A work lamp and an air filter hang outside the rear wall of a field robot's tower. They need one common support.

Datum: x from the wall's face, y from the tower's middle, z from a line 1,160 above ground.
- The wall has M5 threads at y 205 and 305, z 55.
- The filter weighs 0.9 kg. Its air port, 40 across, enters the wall at y 255, z 42, and lies 37 above the filter's foot. Two M6 screws enter the foot from below at x 45 and 95, y 255.
- The lamp weighs 1.2 kg and stands at the same height. Its M6 screws enter from below at x 156, y 242 and 332.
- A removable panel ends at z -2, and another starts at z 82. Both must come off with the support in place.
- Jolts reach 5 g. Rain and soil.
- 2 a year.

Both units are screwed from below and the wall is upright, so an angle is the simplest support. It is cut from 5 mm S235 and folded once, with an inside radius of 5, then painted against rust.

The thickness also sets the height: with the underside at z 0 the filter's foot stands at 5, and its port, 37 higher, meets the wall's hole at 42. The back flange has a 42 mm hole for the port. It rises to 74, which leaves 11 above that hole and stays 8 below the upper panel.

The shelf reaches 178 from the wall, 22 past the lamp's screws, and is 165 wide, from y 185 to 350. At 5 g the two units bend it at the fold with about 12 N m, and the shelf's own 1.15 kg, 89 out, adds 5. Over a section modulus of 165 x 5² / 6 = 690 mm³ these 17 N m make 25 MPa, so it needs no gusset, which would stand in the filter's way.

CAD program (OpenSCAD, mm):

```openscad
// Lamp shelf. Its back is x = 0, its underside z = 0.

$fn = 96;
eps = 0.01;

PLATE = 5;
CLEAR_5 = 5.5;
CLEAR_6 = 6.6;
TOWER_X = 455;
LAMP_SHELF_Y = [185, 350];
LAMP_SHELF_Z = 1160;
LAMP_SHELF_L = 178;
LAMP_SHELF_H = 74;
LAMP_SHELF_SCREWS = [[205, 1215], [305, 1215]];
FILTER_AT = [525, 255];
FILTER_PORT = [40, 1202];
FILTER_SCREWS = [[-25, 0], [25, 0]];
LAMP_AT = [611, 287];
LAMP_SCREWS = [[0, -45], [0, 45]];

LAMP_SHELF_HOLES = [
    for (p = FILTER_SCREWS) FILTER_AT + p,
    for (p = LAMP_SCREWS) LAMP_AT + p
];

// A rectangle with its corner at the origin rounded.
module rounded(size, radius) {
    hull() {
        translate([radius, radius]) circle(radius);
        translate([radius, 0]) square([size.x - radius, size.y]);
        translate([0, radius]) square([size.x, size.y - radius]);
    }
}

// The section of a bent sheet, with the given radius inside the bend.
module folded(length, height, thickness, radius) {
    difference() {
        rounded([length, height], radius + thickness);
        translate([thickness, thickness])
            rounded([length - thickness + eps, height - thickness + eps], radius);
    }
}

// Drills for one thickness of plate, standing on the XY plane.
module holes(points, diameter) {
    for (p = points)
        translate([p.x, p.y, -eps])
            cylinder(d = diameter, h = PLATE + 2 * eps);
}

difference() {
    translate([0, LAMP_SHELF_Y[1], 0])
        rotate([90, 0, 0])
            linear_extrude(LAMP_SHELF_Y[1] - LAMP_SHELF_Y[0])
                folded(LAMP_SHELF_L, LAMP_SHELF_H, PLATE, PLATE);

    rotate([90, 0, 90]) {
        holes([for (p = LAMP_SHELF_SCREWS) [p.x, p.y - LAMP_SHELF_Z]], CLEAR_5);
        holes([[FILTER_AT.y, FILTER_PORT[1] - LAMP_SHELF_Z]], FILTER_PORT[0] + 2);
    }
    holes([for (p = LAMP_SHELF_HOLES) [p.x - TOWER_X, p.y]], CLEAR_6);
}
```
